Balls of 40 to 40.6 mm climb the front of our launcher's column in a single stack, each pushing the next. The column has a groove for the rear 11 mm or so of each ball; you design what encloses the rest, and the player should see the balls through it.

Take the stack's centre line as x = 0, y = 0, with z up. The column's flat face is at y = 9, and its groove is 44 wide there. The column is 72 wide, and nothing should stick out past its sides. Pilot holes for 2.9 mm tapping screws are at x = ±30.5, z = 107 and 227. The pickup cover ends at z = 82, and the top housing, with a 44.4 mm bore, starts at z = 312. A jam pushes the stack with up to 26 N. Indoor use, 10,000 pieces a year.

The column already forms the back, so this is a U-shaped channel and not a full tube. It pulls straight off a core, which a closed tube 230 long would not do without a long sliding one. Clear polycarbonate, 2 mm thick, lets the player see the stack.

The bore is 44 wide. A 40 mm ball can then sit 4 mm off line from its neighbour, so only about a tenth of the push goes sideways at each contact. With one ball below and one above, a 26 N jam puts about 5 N on the wall, which it hardly feels. A much wider bore would let the stack zigzag and wedge.

At the bottom the bore opens by about 1 mm a side over 4.5 mm, so a ball that crosses the joint from the pickup cover meets no step. Two pairs of tabs, 14 high and 2 thick, reach out to x = ±35, just inside the column's sides. Six narrow bands run round the outside at 40 mm pitch.

CAD program (CadQuery, mm):

```python
"""Lift tube."""

import math
import cadquery as cq

DRAFT = 0.6
CLEAR = 3.2


def tan(angle):
    return math.tan(math.radians(angle))


COLUMN_X = 36
COLUMN_TOP = 312
FACE_Y = 9
LIFT_R = 22  # for balls of 40 to 40.6 (ITTF 40+)
CLEAR_WALL, TUBE_FOOT = 2, 82
BANDS, BAND_PITCH, BAND_FIRST, BAND_R = 6, 40, 88, 28
TAB_X = 30.5
TUBE_TABS = (107, 227)


def tube_section(r, z=TUBE_FOOT):
    """The U-shaped section at height z, open toward FACE_Y, with slightly leaning sides and rounded corners."""
    bend = r - 0.15
    lean = math.atan2(0.3, r + FACE_Y)
    middle = (math.pi / 2 + lean) / 2
    cx = r - 0.1 - bend * math.tan((math.pi / 2 - lean) / 2)
    cy = bend - r
    side = (cx + bend * math.cos(lean), cy - bend * math.sin(lean))
    mid = (cx + bend * math.cos(middle), cy - bend * math.sin(middle))
    return (
        cq.Workplane("XY", origin=(0, 0, z))
        .moveTo(r + 0.2, FACE_Y)
        .lineTo(*side)
        .threePointArc(mid, (cx, -r))
        .lineTo(-cx, -r)
        .threePointArc((-mid[0], mid[1]), (-side[0], side[1]))
        .lineTo(-r - 0.2, FACE_Y)
        .close()
    )


height = COLUMN_TOP - TUBE_FOOT
part = tube_section(LIFT_R + CLEAR_WALL).extrude(height)

band_depth = FACE_Y + BAND_R + 1
band_tip = 1.2 - band_depth * tan(DRAFT)
for k in range(BANDS):
    z = BAND_FIRST + k * BAND_PITCH
    slab = (
        cq.Workplane("YZ")
        .polyline([
            (FACE_Y, z - 1.2),
            (FACE_Y, z + 1.2),
            (FACE_Y - band_depth, z + band_tip),
            (FACE_Y - band_depth, z - band_tip),
        ])
        .close()
        .extrude(40, both=True)
    )
    band = tube_section(BAND_R).extrude(height).intersect(slab)
    part = part.union(band)

for z in TUBE_TABS:
    tab = (
        cq.Workplane("XZ", origin=(0, FACE_Y, z))
        .rect(2 * (COLUMN_X - 1), 14)
        .extrude(CLEAR_WALL)
        .edges("|Y")
        .fillet(2)
    )
    part = part.union(tab)

part = part.cut(tube_section(LIFT_R).extrude(height))

# lead-in for the balls
lead_in = cq.Solid.makeLoft(
    [
        tube_section(LIFT_R + 1.1, TUBE_FOOT).val(),
        tube_section(LIFT_R - 0.1, TUBE_FOOT + 4.5).val(),
    ],
    True,
)
part = part.cut(cq.Workplane(obj=lead_in))

holes = (
    cq.Workplane("XZ", origin=(0, FACE_Y, 0))
    .pushPoints([(x, z) for x in (-TAB_X, TAB_X) for z in TUBE_TABS])
    .circle(CLEAR / 2)
    .extrude(CLEAR_WALL)
)
result = part.cut(holes)
```
